Outer shell of an outdoor AC cable connector: it covers the live insert, grips the cable's seal and latches to the inverter. Heights are from its rim, angles from the insert's key.

- Insert: 23 × 1.5 mm O-ring on a 23.1 mm groove floor, 14.3 to 16.3 mm up; stop cone from 26.3 to 25.3 mm across at 12.7 to 13.6 mm; sprung barbs at ±90°, 7 mm wide, to 14.2 mm radius, from 2.95 to 6.75 mm; key 5.6 mm wide, to 14.2 mm radius, at 10.2 to 12 mm. Its screws sweep 12.5 mm radius; its top is at 31.5 mm.
- Port: 23.7 mm shroud; 6 mm wide hook at 0°, catching at 3.7 mm, released inward.
- Cable seal: rubber tube 18.8 mm across, 11.5 mm long, squeezed 2.3 mm inward at its top by an M25 × 1.5 nut.
- Cable pull 100 N; cable up to 13 mm.
- At most 38 mm across; 200,000 a year.

I mould it in one piece of black flame-retardant nylon, so there is no lengthwise joint to seal. A plain core forms the bore without a seam where the O-ring runs. Two side slides form the outside, the thread and the two windows that catch the barbs.

Twelve fingers, 10 mm long and 0.95 mm thick at the root, stand on the neck. Bending 2.3 mm strains them about 1.5 × 0.95 × 2.3 / 10² = 3%. Their gaps widen from 1.1 to 1.4 mm, because the tips close by 1.2 mm and a parallel slot would jam.

The seal's foot is pinched in an 18 mm socket, on a 0.3 mm bead that closes the path round its outside.

A channel 6.4 mm wide admits the key and hook. The hook catches on the lower ledge of a finger scoop. That ledge is a bridge only 0.9 to 1.3 mm thick, so the 100 N pull needs testing there.

CAD program (build123d, mm):

```python
"""Sleeve."""

from math import radians, tan
from build123d import *

DRAFT = 0.8
BORE_DRAFT = 1
EDGE = 0.3
SLOPE, BORE_SLOPE = tan(radians(DRAFT)), tan(radians(BORE_DRAFT))
RIM_R, RIM_H, SHOULDER_R, SHOULDER_Z = 16.8, 0.8, 15.5, 39
WAIST, CREASE, BULGE, COLLAR = (15.8, 10.5), (16.2, 16.5), (16.2, 25), (15.2, 34.5)
WINDOW_W, WINDOW_H, WINDOW_Z = 7.6, 4.2, 2.7
THUMB_Y, THUMB_Z, THUMB_R = 15.5, 13.3, 6.5
SCOOP_X, SCOOP_TOP, SCOOP_RAMP, SCOOP_R = 14, 16.3, 32, 1.2
LEDGE_Z, LEDGE_FALL = 3.5, 6  # the hook that catches on this ledge belongs to the inverter's port
CHANNEL_W, CHANNEL_R, CHANNEL_TOP = 6.4, 15.5, 12.2  # the hook's way under the ledge
SEAM_W, SEAM_H, PIP_X, PIP_D = 0.2, 0.1, 13.8, 1.8  # a seam runs across the shoulder, through a round pip
MOUTH_R, STEP_Z, SEAT_R, SEAT_Z = 13.5, 12.4, 12.8, 13.3  # a cone leads the O-ring to its seat and stops the insert
CEILING_Z, CEILING_TOP, WALL = 36.2, 37.5, 2  # the wiring room
STEP_R = MOUTH_R - BORE_SLOPE * STEP_Z
THREAD_D, PITCH, ALLOWANCE, THREAD_DEPTH, CREST, THREAD_START = 25, 1.5, 0.2, 0.8, 0.25, 0.4
NECK_L, NECK_CHAMFER, NECK_BORE_R, THROAT_R, THROAT_L = 13.5, 0.5, 9.7, 7.2, 1.5
CROWN_R, FINGERS, FINGER_L, FINGER_ROOT, FINGER_GAP = 9.3, 12, 10, 0.95, 1.1
SEAL_D = 18.8
SEAL_SUNK = 1.5
SEAL_PINCH = 0.4
LEAD_IN = 0.5
BEAD_R, BEAD_H = 8, 0.3  # the leaning fingers wedge the seal down onto this bead on its ledge
NECK_TOP = SHOULDER_Z + NECK_L
SEAL_Z, TIP_R, TIP_Z = NECK_TOP - SEAL_SUNK, CROWN_R + FINGER_ROOT - SLOPE * FINGER_L, NECK_TOP + FINGER_L
NUT_GAP = 6.7
ON_FLOOR = (Align.CENTER, Align.CENTER, Align.MIN)


def corner(sketch, r, z):
    return sketch.vertices().sort_by_distance((r, z))[0]


def threaded_neck():
    """The neck as a solid stud from z = 0, with a right-hand thread."""
    crest_r, flank, over = (THREAD_D - ALLOWANCE) / 2, tan(radians(30)), 0.1
    root, mouth = (PITCH - CREST) / 2 - THREAD_DEPTH * flank, (PITCH - CREST) / 2 + over * flank
    with BuildPart() as groove:
        with BuildLine() as path:
            Helix(PITCH, PITCH, crest_r)
        with BuildSketch(Plane.XZ):
            Polygon((crest_r + over, -mouth), (crest_r + over, mouth),
                    (crest_r - THREAD_DEPTH, root), (crest_r - THREAD_DEPTH, -root), align=None)
        sweep(path=path.line, is_frenet=True)
    with BuildPart() as neck:
        Cylinder(crest_r, NUT_GAP, align=ON_FLOOR)
        for turn in range(-1, int(NUT_GAP / PITCH) + 1):
            add(Pos(Z=THREAD_START + turn * PITCH) * groove.part, mode=Mode.SUBTRACT)
        with Locations((0, 0, NUT_GAP)):  # the thread runs on inside the nut, where it is drawn plain at its nominal size
            Cylinder(THREAD_D / 2, NECK_L - NUT_GAP, align=ON_FLOOR)
        chamfer(neck.edges().sort_by(Axis.Z)[-1], NECK_CHAMFER)
    return neck.part


def sleeve_bore():
    """The room inside the sleeve from the rim up to the seal's ledge, with the latch channel."""
    ceiling = (SEAT_R - BORE_SLOPE * (CEILING_Z - SEAT_Z), CEILING_Z)
    neck_end = (NECK_BORE_R - BORE_SLOPE * NECK_L, SEAL_Z - 2 * THROAT_L)
    with BuildPart() as bore:
        with BuildSketch(Plane.XZ) as section:
            Polygon((0, 0), (MOUTH_R, 0), (STEP_R, STEP_Z), (SEAT_R, SEAT_Z), ceiling,
                    (NECK_BORE_R, CEILING_TOP), neck_end, (THROAT_R, SEAL_Z - THROAT_L), (THROAT_R, SEAL_Z), (0, SEAL_Z), align=None)
            fillet([corner(section, *ceiling), corner(section, *neck_end)], WALL / 2)
        revolve(axis=Axis.Z)
        with BuildSketch():
            Rectangle(RIM_R, CHANNEL_W, align=(Align.MIN, Align.CENTER))
            Circle(CHANNEL_R, mode=Mode.INTERSECT)
        extrude(amount=CHANNEL_TOP, taper=BORE_DRAFT)
    return bore.part


def seal_socket():
    """The room for the seal's foot, with the bead in its floor."""
    r = SEAL_D / 2 - SEAL_PINCH
    with BuildPart() as socket:
        with BuildSketch(Plane.XZ):
            Polygon((0, SEAL_Z), (BEAD_R - 2 * BEAD_H, SEAL_Z), (BEAD_R, SEAL_Z + BEAD_H), (BEAD_R + 2 * BEAD_H, SEAL_Z),
                    (r - BORE_SLOPE * SEAL_SUNK, SEAL_Z), (r, NECK_TOP - LEAD_IN), (CROWN_R, NECK_TOP), (0, NECK_TOP), align=None)
        revolve(axis=Axis.Z)
    return socket.part


with BuildPart() as sleeve:
    with BuildSketch(Plane.XZ) as outline:
        with BuildLine():
            ThreePointArc((RIM_R, RIM_H), WAIST, CREASE)
            bulge = ThreePointArc(CREASE, BULGE, COLLAR)
            TangentArc(COLLAR, (SHOULDER_R, SHOULDER_Z), tangent=bulge % 1)
            Polyline((SHOULDER_R, SHOULDER_Z), (0, SHOULDER_Z), (0, 0), (RIM_R, 0), (RIM_R, RIM_H))
        make_face()
        fillet(corner(outline, SHOULDER_R, SHOULDER_Z), EDGE)
    revolve(axis=Axis.Z)
    with Locations((0, 0, SHOULDER_Z)):
        add(threaded_neck())
        Box(2 * (SHOULDER_R - 2 * EDGE), SEAM_W, SEAM_H, align=ON_FLOOR)
    with Locations((PIP_X, 0, SHOULDER_Z)):
        Cylinder(PIP_D / 2, 2 * SEAM_H, align=ON_FLOOR)
    add([sleeve_bore(), seal_socket()], mode=Mode.SUBTRACT)

    # the crown, slotted into fingers
    with BuildSketch(Plane.XZ):
        Polygon((CROWN_R, NECK_TOP), (CROWN_R + FINGER_ROOT, NECK_TOP), (TIP_R, TIP_Z), (CROWN_R + SLOPE * FINGER_L, TIP_Z), align=None)
    revolve(axis=Axis.Z)
    with BuildSketch(Plane.XY.offset(NECK_TOP)):
        with PolarLocations(CROWN_R, FINGERS, start_angle=180 / FINGERS):
            Rectangle(4 * FINGER_ROOT, FINGER_GAP)
    extrude(amount=FINGER_L + EDGE, taper=-DRAFT, mode=Mode.SUBTRACT)

    # windows for the insert's barbs
    with Locations((0, 0, WINDOW_Z)):
        Box(WINDOW_W, 3 * RIM_R, WINDOW_H, align=ON_FLOOR, mode=Mode.SUBTRACT)

    # thumb flats, which run out in the bulge and end below in a curved step
    with BuildSketch(Plane.XZ.offset(THUMB_Y), Plane.XZ.rotated((0, 0, 180)).offset(THUMB_Y)):
        with Locations((0, (THUMB_Z + SHOULDER_Z) / 2)):
            SlotOverall(SHOULDER_Z - THUMB_Z, 2 * THUMB_R, rotation=90)
    extrude(amount=WALL, mode=Mode.SUBTRACT)

    # finger scoop over the latch channel, falling away to both sides of the parting line
    for y in (-RIM_R, 0, RIM_R):
        floor, top = SCOOP_X - SLOPE * abs(y), SCOOP_TOP + SLOPE * abs(y)
        ledge, reach = LEDGE_Z - tan(radians(LEDGE_FALL)) * abs(y), floor + 2 * WALL
        with BuildSketch(Plane.XZ.offset(y)) as scoop:
            Polygon((floor, ledge), (reach, ledge), (reach, top + 2 * WALL * tan(radians(SCOOP_RAMP))), (floor, top), align=None)
            fillet(scoop.vertices().group_by(Axis.X)[0], SCOOP_R)
    loft(ruled=True, mode=Mode.SUBTRACT)

result = sleeve.part
```
